This compound gear takes a toy motor's speed down 3:1 and passes it on to another 3:1 stage. We need 200,000 a year.

It turns on a fixed 2 mm steel pin between case walls at x = 31.2 and 38.6 mm; all x values are from the toy's centreplane.

- Input: motor pinion, module 0.5, 9 teeth, profile shift +0.4, centre distance 9 mm, teeth from x 31.5 to 35.5.
- Output: next gear's wheel, 30 teeth, shift −0.4, centre distance 10 mm, teeth from x 34.3 to 36.3. This wheel overlaps yours in side view, so keep clear of its inner face.

Pressure angle is 20°. Normal speed is 2,670 rpm. When the overload clutch further down slips, this gear carries 3 mN m. It is greased once, for life, and should run quietly.

The centre distances settle the teeth: 27 on the wheel, 10 on the pinion. Ten teeth would be undercut at the root, so the pinion has a +0.4 shift and the wheel −0.4 to suit its own partner.

Acetal runs on steel with little grease and moulds accurately. Wheel, pinion and hub all stand on one side of the wheel's flat face, so one mould half forms both sets of teeth and keeps them concentric.

The wheel is 1.8 mm wide, from x 31.7 to 33.5, which leaves 0.8 mm to the next wheel. The pinion runs on to x 36.8, past both faces of its partner. At 3 mN m its teeth carry 3 / 2.5 = 1.2 N, or about 6 MPa with a form factor of 0.2.

A 4.1 mm hub, just inside the pinion's roots, continues to x 38.4, 0.2 mm short of its wall. The other end stays 0.5 mm off its wall, as room for the gate's scar. The bore is 2.15 mm.

CAD program (build123d, mm):

```python
"""First gear. Its axis is z; z = 0 is the wheel's flat face, at x = 31.7, and z rises with x."""

import math
from build123d import *

PLAY = 0.2
MODULE, BACKLASH, PRESSURE_ANGLE = 0.5, 0.1, 20
STAGES = {"motor": (9, 27, 0.4), "first": (10, 30, 0.4), "second": (10, 30, 0.4), "axle": (14, 28, 0.2)}  # pinion, wheel, profile shift
FIRST_X = (31.7, 33.5)
SECOND_X = (34.3, 36.3)
GEAR_BAY = (31.2, 38.6, 42.3)  # its inner wall, and its outer wall at the motor and at the axle
GEAR_BORE = 2.15
GEAR_HUB = 4.1
GATE_ROOM = 0.5  # beside the end of a gear or roller that bears the scar of its gate


def rod(d, start, end):
    way = Vector(end) - Vector(start)
    return Solid.make_cylinder(d / 2, way.length, Plane(start, z_dir=way))


def gear_outline(teeth, shift, first_tooth):
    """Involute teeth; the first stands at that angle."""
    pressure, pitch = math.radians(PRESSURE_ANGLE), MODULE * teeth / 2
    base, root, tip = pitch * math.cos(pressure), pitch + MODULE * (shift - 1.25), pitch + MODULE * (min(shift, 0.3) + 1)
    involute = lambda a: math.tan(a) - a
    half = lambda r: (MODULE * (math.pi / 2 + 2 * shift * math.tan(pressure)) - BACKLASH / 2) / (2 * pitch) + involute(pressure) - involute(math.acos(min(base / r, 1)))
    polar = lambda r, a: (r * math.cos(a), r * math.sin(a))
    radii, edges = (base, (base + tip) / 2, tip), []
    for k in range(teeth):
        a, step = math.radians(first_tooth) + k * 2 * math.pi / teeth, 2 * math.pi / teeth
        rise, fall = [polar(r, a - half(r)) for r in radii], [polar(r, a + half(r)) for r in radii[::-1]]
        edges += [Edge.make_line(polar(root, a - half(base)), rise[0]), Edge.make_three_point_arc(*rise), Edge.make_line(rise[-1], fall[0]), Edge.make_three_point_arc(*fall),
                  Edge.make_line(fall[-1], polar(root, a + half(base))), Edge.make_three_point_arc(polar(root, a + half(base)), polar(root, a + step / 2), polar(root, a + step - half(base)))]
    return Face(Wire(edges))


def pinion(stage, z):
    teeth, _, shift = STAGES[stage]
    return gear_outline(teeth, shift, 180).moved(Pos(Z=z))


def gear_wheel(stage, z):
    _, teeth, shift = STAGES[stage]
    return gear_outline(teeth, -shift, 180 / teeth).moved(Pos(Z=z))


def shank(d, z0, z1):
    return rod(d, (0, 0, z0), (0, 0, z1))


start, end = (x - FIRST_X[0] for x in (GEAR_BAY[0] + GATE_ROOM, GEAR_BAY[1] - PLAY))
with BuildPart() as gear:
    extrude(gear_wheel("motor", 0), FIRST_X[1] - FIRST_X[0])
    extrude(pinion("first", 0), SECOND_X[1] + 0.5 - FIRST_X[0])
    add(shank(GEAR_HUB, start, end))
    add(shank(GEAR_BORE, start, end), mode=Mode.SUBTRACT)

result = gear.part
```
